- Small door in a machine's front panel, opened with one finger to top up an oil pump behind it.
- Datum: lower left corner of the panel's opening, and the panel's outer face.
- Opening: 131 mm wide, 156 mm high, corner radius 1.5 mm, in 1.5 mm sheet. The hatch must sit flush in it.
- Hinge: on the left, 140 mm long, centred in height. Its knuckle is 4 mm thick and stands in the gap, its axis 2.25 mm from the opening's edge. Its 14 mm leaf lies flat against the hatch's back. The hatch swings outward by 90°.
- Catch: a magnetic push catch behind the right edge, at mid-height. It reaches 16 mm into the opening and holds the hatch by magnet alone. Above and below it, 3.5 mm in from the hatch's right edge, the edge of a guard plate stands 1.5 mm behind the hatch, so the catch must release within a push of 1.5 mm.
- Load: a finger's push. Dry clean room, wiped clean.
- Needed: 50 a year.

The hatch only covers an opening, so a flat plate is enough. Two bought parts decide the details.

- **Gap 4.5 mm:** the hinge's 4 mm knuckle stands in it with 0.25 mm on each side. The same gap runs round all four sides, so the hatch looks centred. That gives 122 × 147 mm.
- **Height:** 147 mm takes the whole 140 mm hinge, which holds the thin plate straight along that edge.
- **Material:** DC01 is magnetic, so the catch grips the sheet itself and needs no striker plate. Stainless 304 would need one. At the right edge, 11.5 mm of the hatch lies over the catch.
- **No bent edges:** the hinge's leaf lies flat on the back, and the plate weighs only 0.2 kg. At 1.5 mm it is as thick as the panel and sits flush.
- **Push, not yet settled:** the guard plate stops the hatch after 1.5 mm, but most magnetic push catches release only after 2 to 3 mm. With such a catch the hatch would not open. The guard plate's edge must then be cut back to 4 mm behind the hatch, over the hatch's whole height.

It is laser cut with 1.5 mm corners, as the opening has, and powder-coated after the hinge is welded on. The hinge's knuckle is masked for this, as powder would bake its joints fast.

The part in CadQuery (millimetres):

```python
"""Hatch, at its place in the machine: x to the right from the front panel's middle, y inward from its outer face, z up from the floor.
The opening's lower left corner, the brief's datum, lies at x = -285, z = 400."""

import cadquery as cq

SHEET = 1.5
HATCH_X, HATCH_Z, HATCH_GAP = (-285, -154), (400, 556), 4.5

xs, zs = ((low + HATCH_GAP, high - HATCH_GAP) for low, high in (HATCH_X, HATCH_Z))
hatch = (
    cq.Workplane("XY", origin=(xs[0], 0, zs[0]))
    .box(xs[1] - xs[0], SHEET, zs[1] - zs[0], centered=False)
    .edges("|Y")
    .fillet(1.5)
)

result = hatch
```
